A robot's shoulder motor hangs under a strain-wave reducer, and this part joins the two inside the cast base. The datum is the motor's flange face; the reducer's face lies 16 mm above it, as the shaft length requires.

- Motor: 81.96 mm pilot, 5 long; 90 mm square flange, 12 thick, with four 5.5 mm holes on a 96 mm circle at 45°. M5 x 20 screws come from below.
- Reducer: 170 mm outside, 140 mm locating bore, twelve M6 on a 158 mm circle, the first at 15°. These screws go on into threads in the base.
- Base: a 170.4 mm recess whose seat, level with the motor's flange face, has a 136 mm opening.
- Grease above must not reach the motor. The reducer brings its own face seal at 142 to 147 mm.
- Loads: 281 N m of torque and 730 N m of tilt pass through the joint.
- 800 a year.

Motor and reducer must run on one axis, and both locating faces are round. I turn the adapter from 6061-T6, working from both sides, then drill and tap it.

It is a ring of 170 mm, 16 mm thick. A spigot of 139.96 mm, 2 high, centres the reducer; an 82 mm bore centres the motor. Twelve 6.6 mm holes let the reducer's screws clamp the ring against the base, so it is squeezed between two flat faces and needs no fastening of its own. The tilt adds about 4 x 730 / (12 x 0.158) = 1,540 N to the worst screw.

The motor's M5 threads are 10 mm deep and blind, so grease cannot creep through them. Round the motor's bore a recess, 86 mm across and 1.2 deep, takes an O-ring of 1.5 mm cord and squeezes it by a fifth. The upper face stays flat for the reducer's seal.

The model, in CadQuery:

```python
"""Motor adapter."""

import cadquery as cq

PITCH = {3: 0.5, 4: 0.7, 5: 0.8, 6: 1, 8: 1.25, 10: 1.5, 12: 1.75, 16: 2, 32: 1.5}
CLEAR = {3: 3.4, 4: 4.5, 5: 5.5, 6: 6.6, 8: 9, 10: 11, 16: 18}
LEAD_IN = 0.5
DECK = 16  # between a motor and its reducer
LARGE = dict(pilot=82, circle=96, screw=5)
SIZE_40 = dict(outside=170, pilot=140, circle=158, screw=6)
HOUSING_SCREWS = 12
HAT_SPIGOT = 2
PILOT_CORD = 1.5
PILOT_GROOVE = (LARGE["pilot"] + 4, 0.8 * PILOT_CORD)


def bolt_circle(d, count, start=0):
    return cq.Workplane("XY").polarArray(d / 2, start, 360, count)


def tapped(places, d, depth):
    """Blind threads up from the workplane; the core hole goes three pitches further."""
    thread = places.circle(d / 2).extrude(depth)
    core = places.circle((d - PITCH[d]) / 2).extrude(depth + 3 * PITCH[d])
    return thread.union(core)


def adapter_profile():
    """The outside from the reducer's face, and the bore from the motor's; z = 0 on the motor's flange."""
    c, r, top = LEAD_IN, SIZE_40["outside"] / 2, DECK + HAT_SPIGOT
    gear, motor = SIZE_40["pilot"] / 2 - 0.02, LARGE["pilot"] / 2
    groove, sunk = PILOT_GROOVE[0] / 2, PILOT_GROOVE[1]
    outside = [(gear - c, top), (gear, top - c), (gear, DECK), (r - c, DECK), (r, DECK - c), (r, c), (r - c, 0)]
    return outside, [(groove, 0), (groove, sunk), (motor + 0.3, sunk), (motor, sunk + 0.3), (motor, top)]


def gear_screws(size):
    return bolt_circle(size["circle"], HOUSING_SCREWS, 180 / HOUSING_SCREWS)


outside, inside = adapter_profile()
result = (
    cq.Workplane("XZ")
    .polyline(outside + inside)
    .close()
    .revolve(360, (0, 0, 0), (0, 1, 0))
    .cut(gear_screws(SIZE_40).circle(CLEAR[SIZE_40["screw"]] / 2).extrude(DECK))
    .cut(tapped(bolt_circle(LARGE["circle"], 4, 45), LARGE["screw"], 10))
)
```
